A delivery robot's wheels hang on levers, and each lever turns on a steel pin held at both ends. This part holds one end of that pin to the chassis.

- Pin: 10 mm diameter, 55 long, horizontal. It must neither turn nor creep out.
- Chassis: a vertical steel wall 2.28 thick, its face 13 mm from the pin's axis. It is flat from 10.5 below the axis to 37 above, and M5 screws can come through it from behind.
- Chassis floor: 13 below the axis.
- Lever: 28 wide, with a 1 mm bush flange on each side. The two holders of a pin stand 30.4 apart.
- Load: 150 N steady when two levers carry the whole robot, 450 N with shock, in any direction across the pin.
- Dry indoor use. 16,000 a year, the same part at every place.

At 16,000 a year the blank should need almost no machining. I saw 44 mm lengths from 25.4 x 11.1 mm aluminium 6061-T6 flat bar, then ream and tap them in a jig.

The pin's bore lies 13 mm from the mounting face and 10 mm above the lower end, which leaves 3 mm over the chassis floor and 5 mm of metal under the pin. Bearing pressure is 450 N / (10 x 11.1 mm) = 4 MPa, so the bar's width is ample.

Two M5 holes enter the mounting face 12 and 26 mm above the pin. They are threaded for 12 mm and run on through as tapping drill holes, so no blind hole has to be cleared of chips. The lower one leaves 4.5 mm of metal to the pin's bore. An M4 hole from the opposite face meets the pin square on, and its set screw stops the pin turning and creeping. The block is symmetrical across its width, so one part fits both ends of every pin.

The model, in CadQuery:

```python
"""Pivot block. One cheek of a lever's fork; its origin is on the pivot."""

import cadquery as cq

CARRIER_HUB = 20
STOP_PAD = (24, 24, 3)
PIVOT_INSET = CARRIER_HUB / 2 + STOP_PAD[2]
PIVOT_BLOCK, PIVOT_BLOCK_DROP, PIVOT_BOLTS, PIVOT_THREAD_L = (11.112, 25.4, 44), 10, (12, 26), 12
CARRIER_PIN = (10, 55)


width, depth, height = PIVOT_BLOCK
block = cq.Workplane("XY").box(width, depth, height, centered=(True, True, False))
block = block.translate((0, depth / 2 - PIVOT_INSET, -PIVOT_BLOCK_DROP))
block = block.cut(cq.Workplane("YZ").circle(CARRIER_PIN[0] / 2).extrude(width, both=True))
block = block.cut(cq.Workplane("XZ").circle(4 / 2).extrude(-depth))

bolts = cq.Workplane("XZ", origin=(0, -PIVOT_INSET, 0)).pushPoints([(0, z) for z in PIVOT_BOLTS])
block = block.cut(bolts.circle(2.1).extrude(-depth))
block = block.cut(bolts.circle(2.5).extrude(-PIVOT_THREAD_L))

result = block
```
